Please design the rail that carries the middle capacitor of a surge filter on the cabinet's sheet floor. Datum: floor top, cabinet centreline (x), cabinet front (y).

Two porcelain posts stand on it at y = 395 and 792 mm. Their feet are 110 mm across, tapped M12 from below, and must sit 20 mm above the floor. A surge limiter, 72 mm across with a 49 mm foot tapped M10, stands at y = 902 mm at the same level and sends up to 10 kA through the rail to the floor. Keep a spare post position at y = 187 mm.

The floor has flush M6 nuts at x = ±69 mm, in six rows from y = 110 mm at 315 mm pitch. M8 button heads, 4.4 mm high, lie on the centreline at y = 57 and 1743 mm. A copper bar's near edge runs at x = 85 mm, and the rear wall is at y = 1800 mm.

A short circuit can lift the front post and press the rear one with 600 N × 1173 / 397 = 1.8 kN. Outdoor cabinet, IP23; 40 a year.

Posts need bolts from below, yet the rail lies on a closed floor. A hat section answers both. At 20 mm high it leaves 17 mm under its 3 mm top, enough for an M12 head and conical washer (10.5 mm) and for the floor's button heads.

The top is 108 mm wide, so the 110 mm feet bear right out to its bends, close to both webs. The lips bring the width to 160 mm, which gives the M6 heads a flat seat and stays 5 mm clear of the copper bar. The rail is 1738 mm long and takes in all six rows of nuts. One pair of screws lies only 30 mm behind the front post, close to the 1.8 kN lift.

I chose galvanised DX51D, laser cut and folded. Nothing is welded, so the zinc stays whole but for the cut edges, which may rust a little, and the bare metal passes the limiter's surge to the floor. Holes are 13.5 mm for posts, 11 mm for the limiter and 6.6 mm for the floor screws.

The part in OpenSCAD (millimetres):

```openscad
// Middle rail. y = 0 is its front end, 20 behind the cabinet's front; z = 0 is the floor's top.

$fn = 96;

SIDES = [-1, 1];
CLEAR = [[6, 6.6], [8, 9], [10, 11], [12, 13.5], [16, 17.5]];
DECK_T = 3;
RAIL_Y = 20;
RAIL_L = 1738;
RAIL_TOP = 108;
RAIL_W = 160;
RAIL_H = 20;
RAIL_GAUGE = 69;
RAIL_SCREWS = [for (i = [0:5]) 110 + 315 * i];
RAIL_SPARE_Y = 187;
CAN_FIX = 397;
FRONT_POST_Y = 300;
STAGGER = 95;
CAN_Y = FRONT_POST_Y + CAN_FIX / 2 + STAGGER;
LIMITER_BEHIND = 110;

posts = [for (s = SIDES) CAN_Y + s * CAN_FIX / 2];
limiter = CAN_Y + CAN_FIX / 2 + LIMITER_BEHIND;

// Points of a quarter circle that starts at angle a and turns by way * 90 degrees.
function quarter(centre, r, a, way) =
    let (n = $fn / 4)
    [for (i = [0:n]) let (b = a + way * 90 * i / n) centre + r * [cos(b), sin(b)]];

// Holes along z, reaching to both sides of each spot.
module holes(d, spots, reach = 8) {
    for (spot = spots)
        translate(spot)
            cylinder(d = d, h = 2 * reach, center = true);
}

// The section of a hat in sheet t thick; bends have an inside radius of t.
module hat(width, top, height, t) {
    upper = [top / 2 - 2 * t, height - 2 * t];
    lower = [top / 2 + t, 2 * t];
    half = concat(
        quarter(upper, 2 * t, 90, -1),
        quarter(lower, t, 180, 1),
        [[width / 2, t], [width / 2, 0]],
        quarter(lower, 2 * t, 270, -1),
        quarter(upper, t, 0, 1)
    );
    polygon(concat(
        half,
        [for (i = [len(half) - 1:-1:0]) [-half[i][0], half[i][1]]]
    ));
}

difference() {
    translate([0, RAIL_L, 0])
        rotate([90, 0, 0])
            linear_extrude(RAIL_L)
                hat(RAIL_W, RAIL_TOP, RAIL_H, DECK_T);
    holes(lookup(12, CLEAR), [for (y = concat([RAIL_SPARE_Y], posts)) [0, y - RAIL_Y, RAIL_H]]);
    holes(lookup(10, CLEAR), [[0, limiter - RAIL_Y, RAIL_H]]);
    holes(lookup(6, CLEAR), [for (s = SIDES, y = RAIL_SCREWS) [s * RAIL_GAUGE, y - RAIL_Y, 0]]);
}
```
